- Job: hold a robot's cable harness still in the base, so that the waist's ±165° twists only the length beyond it.
- Seat: a two-half clamp, 54 mm bore and 20 mm long, drawn shut by screws.
- Five cables branch off soon after: two of 9 mm, two of 5 mm, one of 6 mm.
- Twelve go on together into a 40 mm gland: two of 7 mm, one of 6 mm, one of 5 mm, four of 4.5 mm, two of 4.2 mm, two of 3.5 mm.
- Each must be gripped on its own. Plugs are already fitted, so nothing can be threaded through.
- Indoors, dry, with traces of gear grease.
- 400 a year.

Seventeen cables of seven diameters need seventeen holes, and only something soft can grip them all with one clamp. I mould the insert in NBR, which bears grease.

It is 55.5 mm across for a 54 mm bore. Closing the clamp squeezes it by 1.5 mm, and each hole is 0.4 mm under its cable. The length is the clamp's 20 mm.

The five cables that branch off lie outermost, on a 20 mm radius. The other twelve lie on radii of 4 and 12 mm. They stay within 15.5 mm of the middle and can go on into the 40 mm gland in the same order.

The thinnest rubber between two holes, those of the 7 mm cables, is 12 × 2 sin 20° − 6.6 = 1.6 mm. Closed holes would let in no cable with its plug on, so after moulding a knife slits each hole straight out to the rim, over the full 20 mm. The knife takes no rubber away; the program draws its cuts 0.1 mm wide. The cut for one 3.5 mm cable runs through a 9 mm hole, so that cable is laid in before the 9 mm one. The same cut passes the hole of a 7 mm cable at 12 × sin 20° − 3.3 = 0.8 mm. This strip is only the hinge of a flap, which the closed clamp holds in place.

CAD program (build123d, mm):

```python
"""Harness insert, as moulded and then slit with a knife, so that the cables can be laid in."""

from typing import NamedTuple
from build123d import *

class Strand(NamedTuple):
    """A cable or tube of the harness: its diameter, and its layer and angle in the bundle."""
    d: float
    layer: int
    angle: float


MEDIA_D, EARTH_D, LEAD_D, CONTROL_D = 6, 3.5, 7, 6
WAIST_PAIR, SHOULDER_PAIR = (Strand(9, 2, 300), Strand(5, 2, 220)), (Strand(9, 2, 260), Strand(5, 2, 340))
ELBOW_PAIR, ROLL_PAIR = (Strand(7, 1, 0), Strand(5, 1, 40)), (Strand(4.5, 1, 80), Strand(4.5, 1, 120))
BEND_PAIR, TWIST_PAIR = (Strand(4.5, 1, 160), Strand(4.5, 1, 200)), (Strand(4.2, 1, 240), Strand(4.2, 1, 280))
FEED_LEAD, CONTROL_LEAD = Strand(LEAD_D, 1, 320), Strand(CONTROL_D, 2, 140)
GAS_TUBE, ARM_EARTH_LEAD, FORK_EARTH_LEAD = Strand(MEDIA_D, 0, 180), Strand(EARTH_D, 0, 60), Strand(EARTH_D, 0, 300)
ARM_STRANDS = [*ELBOW_PAIR, *ROLL_PAIR, *BEND_PAIR, *TWIST_PAIR, FEED_LEAD, GAS_TUBE, ARM_EARTH_LEAD, FORK_EARTH_LEAD]
BASE_STRANDS = [*WAIST_PAIR, *SHOULDER_PAIR, CONTROL_LEAD, *ARM_STRANDS]
LAYERS = (4, 12, 20)
PINCH = 0.4  # an insert's holes are so much smaller than their cables
KNIFE_CUT = 0.1  # width as drawn; the knife takes no rubber away
HARNESS_INSERT = (55.5, 20)
X = Vector(1, 0, 0)
size = HARNESS_INSERT
strands = BASE_STRANDS
layers = LAYERS

with BuildPart() as plug:
    with BuildSketch():
        Circle(size[0] / 2)
        for s in strands:
            with Locations(X.rotate(Axis.Z, s.angle) * layers[s.layer]):
                Circle((s.d - PINCH) / 2, mode=Mode.SUBTRACT)
                Rectangle(size[0] / 2, KNIFE_CUT, rotation=s.angle, align=(Align.MIN, Align.CENTER), mode=Mode.SUBTRACT)  # straight out, past the rim
    extrude(amount=size[1] / 2, both=True)

result = plug.part
```
